This part carries the magnetic flux of a twelve-pole motorcycle alternator and bolts its fixed half to the engine. Datum: the axis, with pole 1 at 0°.

- Twelve poles at 30°, faces on 134.4 ±0.15 mm diameter, inside a magnet rotor. Flux is 12.5 µWb per mm of pole height and alternates at 100 to 600 Hz.
- At least 0.15 mWb a pole; aim for 1.5 T or less.
- Slips over a 70.4 mm boss and sits on a 90 mm seat.
- Four No. 10-24 screws on an 80 mm circle, from 45°; clamped thickness 11 to 14 mm; drag 2.1 Nm.
- On the same circle: two 5 mm tooling holes at 75° and 255°, 3.3 mm pegs at ±15°, and a 4 mm press-in pin at 0°.
- Each pole carries 40 wires of 1.42 mm over at least 0.8 mm of insulation, laid by a needle through the slot mouth.
- Oil at 100 °C; 20,000 a year.

Flux that alternates at up to 600 Hz would heat solid steel, so the core is a stack of 0.5 mm electrical steel sheets. At 520,000 sheets a year, a progressive die stamps them and presses a small tab of each neck into the next sheet.

Twenty-six sheets make 13 mm. That brings 0.163 mWb to each pole, and a neck 8.5 mm wide carries it at about 1.5 T. A wider neck would take room from the wire.

Half the flux turns each way in the ring, so it needs 4.25 mm of width. The ring keeps over 6.7 mm even beside its holes. The bore is 70.5 mm for a slip fit, and the screw holes are 5.5 mm, leaving a 2 mm web to the bore.

The shoes spread to 22.6 mm to gather flux and hold the coils in. Their backs still leave 11.9 mm between neighbours for insulation and the needle. All sheets share one outline, with 0.4 mm radii at its corners.

CAD program (CadQuery, mm):

```python
"""Core."""

import math

import cadquery as cq

SIDES = (-1, 1)
POLES = 12
POLE_PITCH = 360 / POLES
SLOT_ANGLES = [side * POLE_PITCH / 2 for side in SIDES]  # the slots that carry the leads
SHEET, SHEETS = 0.5, 26
STACK = SHEET * SHEETS
POLE_R = 134.4 / 2  # runs inside the engine's magnet rotor
BORE_R = 70.5 / 2
RING_R, NECK_W = 46, 8.5  # the ring has a flat at each tooth
SHOE_W, SHOE_BACK, PUNCH_R = 22.6, 64.8, 0.4
SEAM_W, SEAM_DEPTH = 0.04, 0.005  # the rolled edge that the die leaves on each sheet, on the pole faces and in the bore only
INTERLOCK_R, INTERLOCK_L, INTERLOCK_W = 61, 4, 1  # in each neck, a tab of every sheet is pressed into the next
HOLE_CIRCLE_R = 40
SCREW_HOLE, SCREW_HOLE_ANGLE = 5.5, 45  # clearance for four No. 10-24 UNC screws
TOOL_HOLE, TOOL_HOLE_ANGLE = 5, 75
PEG_HOLE = 3.5
PIN_D = 4
seams = True


def slot_plane():
    """The XY plane, with its x axis through the middle of a slot."""
    return cq.Workplane("XY").transformed(rotate=(0, 0, POLE_PITCH / 2))


ring = (
    cq.Workplane("XY")
    .polygon(POLES, 2 * RING_R / math.cos(math.pi / POLES))
    .extrude(STACK / 2, both=True)
    .rotate((0, 0, 0), (0, 0, 1), POLE_PITCH / 2)
)

core = (
    cq.Workplane("XY")
    .polarArray((BORE_R + SHOE_BACK) / 2, 0, 360, POLES)
    .rect(SHOE_BACK - BORE_R, NECK_W)
    .extrude(STACK / 2, both=True)
    .polarArray(SHOE_BACK + NECK_W / 2, 0, 360, POLES)
    .rect(NECK_W, SHOE_W)
    .extrude(STACK / 2, both=True)
    .union(ring)
    .intersect(slot_plane().circle(POLE_R).extrude(STACK / 2, both=True))
    .edges("|Z")
    .fillet(PUNCH_R)
    .cut(slot_plane().circle(BORE_R).extrude(STACK, both=True))
)

core = (
    core.polarArray(HOLE_CIRCLE_R, SCREW_HOLE_ANGLE, 360, 4)
    .circle(SCREW_HOLE / 2)
    .cutThruAll()
    .polarArray(HOLE_CIRCLE_R, TOOL_HOLE_ANGLE, 360, 2)
    .circle(TOOL_HOLE / 2)
    .cutThruAll()
    .polarArray(HOLE_CIRCLE_R, SLOT_ANGLES[0], POLE_PITCH, len(SLOT_ANGLES))
    .circle(PEG_HOLE / 2)
    .cutThruAll()
    .pushPoints([(HOLE_CIRCLE_R, 0)])
    .circle(PIN_D / 2)
    .cutThruAll()
)

interlocks = (
    cq.Workplane("XY", origin=(0, 0, STACK / 2))
    .polarArray(INTERLOCK_R, 0, 360, POLES)
    .rect(INTERLOCK_L, INTERLOCK_W)
    .extrude(-SHEET)
)
core = core.cut(interlocks)

if seams:
    grooves = cq.Workplane("XZ").transformed(rotate=(0, POLE_PITCH / 2, 0))
    for r in (BORE_R, POLE_R):
        for sheet in range(1, SHEETS):
            z = sheet * SHEET - STACK / 2
            grooves = grooves.polyline(
                [(r + SEAM_DEPTH, z), (r, z + SEAM_W / 2), (r - SEAM_DEPTH, z), (r, z - SEAM_W / 2)]
            ).close()
    core = core.cut(grooves.revolve(360, (0, 0, 0), (0, 1, 0)))

result = core
```
